A sprung arm presses a motor-driven wheel onto the ball of a soccer robot. Datum: hinge axis and the arm's mid-plane, lever at rest; u is toward the ball, v up.

- Hinge: a 6 mm shaft that must turn with the arm; its flat faces down
- Bush flanges leave 8.2 mm for the arm, centred
- Motor holder: flat face 4 mm outboard of the mid-plane, M4 threads at u/v 27.7/9.2 and 44.9/−9.0
- Spring link: pivot screw with M4 thread, entering from outboard at 8.0/40.2; 4.4 N at rest
- Swing: 22.5° upward, ending when the arm's back meets a pad whose front face is at u −13.5, v 18.8 to 30.8
- Side knock: 100 N at the ball wheel, u = 65
- Twelve a year, made in left and right positions

The bush flanges and the holder's face leave room for a flat plate 8 mm thick, with 0.1 mm of play on each side. A flat plate can also be turned over, so one shape serves left and right.

The side knock bends it across its thickness: 100 N x 65 mm = 6.5 N m. At the hinge, a 20 mm hub less the holes for shaft and set screw gives about 46 MPa. 6061 yields at 275 MPa.

The outline is a band drawn round four bosses: 10 mm radius at the hinge and 6.5 mm at the holder's screws and the spring pivot. A hollow of 6 mm radius between horn and holder takes out idle metal. The straight back of the horn is the face that lands on the pad.

The laser cuts the profile. The hinge hole is then reamed, and an M4 set screw from below bears on the shaft's flat. The pivot hole is tapped M4.

The model, in FreeCAD:

```python
"""Lever arm."""

import FreeCAD as App
import Part
from FreeCAD import Vector
from math import acos, atan2, cos, degrees, radians, sin, sqrt

CLEAR = {3: 3.4, 4: 4.5, 5: 5.5, 6: 6.6}  # ISO 273 medium
DRIBBLER_AT, DRIBBLER_RISE, DRIBBLER_TOE = (48, -210, 207), 40, 18
LEVER_L, LEVER_REST, LEVER_SWING, LEVER_PLAN = 70, 22.5, 22.5, 45
ARM_T, ARM_H, ARM_SCREW_Y, ARM_SCREW_Z, HORN_R = 8, 13, 12.5, -32, 41
HINGE_D = 6
HUB_R = 10
HORN_END = 6.5


def turned(angle, x, y):
    return x * cos(radians(angle)) - y * sin(radians(angle)), x * sin(radians(angle)) + y * cos(radians(angle))


def place(origin, z_dir, x_dir):
    return App.Placement(origin, App.Rotation(x_dir, z_dir.cross(x_dir), z_dir, "ZXY"))


def seen_from(frame, spots):
    """Screw places in a piece's own frame."""
    return [frame.inverse().multVec(s) for s in spots]


def plan(spots):
    return [(s.x, s.y) for s in spots]


WHEEL_AXIS = Vector(-cos(radians(DRIBBLER_RISE)) * cos(radians(DRIBBLER_TOE)), -cos(radians(DRIBBLER_RISE)) * sin(radians(DRIBBLER_TOE)), sin(radians(DRIBBLER_RISE)))
TO_BALL = Vector(-cos(radians(LEVER_PLAN)), -sin(radians(LEVER_PLAN)), 0)
INWARD = TO_BALL.cross(Vector(0, 0, 1))
SKEW = WHEEL_AXIS.dot(INWARD)  # sine of the angle by which the motor leaves the lever's plane
DRIBBLER = place(Vector(*DRIBBLER_AT), WHEEL_AXIS, WHEEL_AXIS * SKEW - INWARD)
HINGE_AT = Vector(*DRIBBLER_AT) - (TO_BALL * cos(radians(LEVER_REST)) + Vector(0, 0, sin(radians(LEVER_REST)))) * LEVER_L
HINGE = place(HINGE_AT + INWARD * (ARM_H + ARM_T / 2), INWARD, TO_BALL)
holder_side = lambda z: (SKEW * z - ARM_H) / sqrt(1 - SKEW**2)
ARM_SCREW_PLACES = [DRIBBLER.multVec(Vector(holder_side(ARM_SCREW_Z), i * ARM_SCREW_Y, ARM_SCREW_Z)) + INWARD * ARM_T for i in (-1, 1)]
HORN = turned(90 - LEVER_SWING / 2, HORN_R, 0)


def on_circle(circle, angle):
    x, y = turned(angle, circle[2], 0)
    return Vector(circle[0] + x, circle[1] + y, 0)


def around(*circles):
    """The face inside a taut band round circles (x, y, radius), anticlockwise; it passes inside one of negative radius."""
    runs = []
    for a, b in zip(circles, [*circles[1:], circles[0]]):
        way = degrees(atan2(b[1] - a[1], b[0] - a[0]) - acos((a[2] - b[2]) / sqrt((b[0] - a[0]) ** 2 + (b[1] - a[1]) ** 2)))
        runs.append((a, b, way))
    edges = []
    for (a, b, way), (_, _, next_way) in zip(runs, [*runs[1:], runs[0]]):
        p, q, r = on_circle(a, way), on_circle(b, way), on_circle(b, next_way)
        turn = (next_way - way) % (360 if b[2] > 0 else -360)
        edges.append(Part.LineSegment(p, q).toShape())
        edges.append(Part.Arc(q, on_circle(b, way + turn / 2), r).toShape())
    return Part.Face(Part.Wire(edges))


def punch(points, d):
    return [Part.makeCylinder(d / 2, ARM_T, Vector(x, y, -ARM_T / 2)) for x, y in points]


upper, lower = sorted(plan(seen_from(HINGE, ARM_SCREW_PLACES)), key=lambda p: -p[1])
profile = around((0, 0, HUB_R), (*lower, 6.5), (*upper, 6.5), (21, 23, -6), (*HORN, HORN_END))
part = profile.translated(Vector(0, 0, -ARM_T / 2)).extrude(Vector(0, 0, ARM_T))
holes = punch([(0, 0)], HINGE_D)
holes += punch([upper, lower], CLEAR[4])
holes += punch([HORN], 4)
holes.append(Part.makeCylinder(4 / 2, 11, Vector(0, -11, 0), Vector(0, 1, 0)))  # set screw
for hole in holes:
    part = part.cut(hole)

result = part
Part.show(result)
```
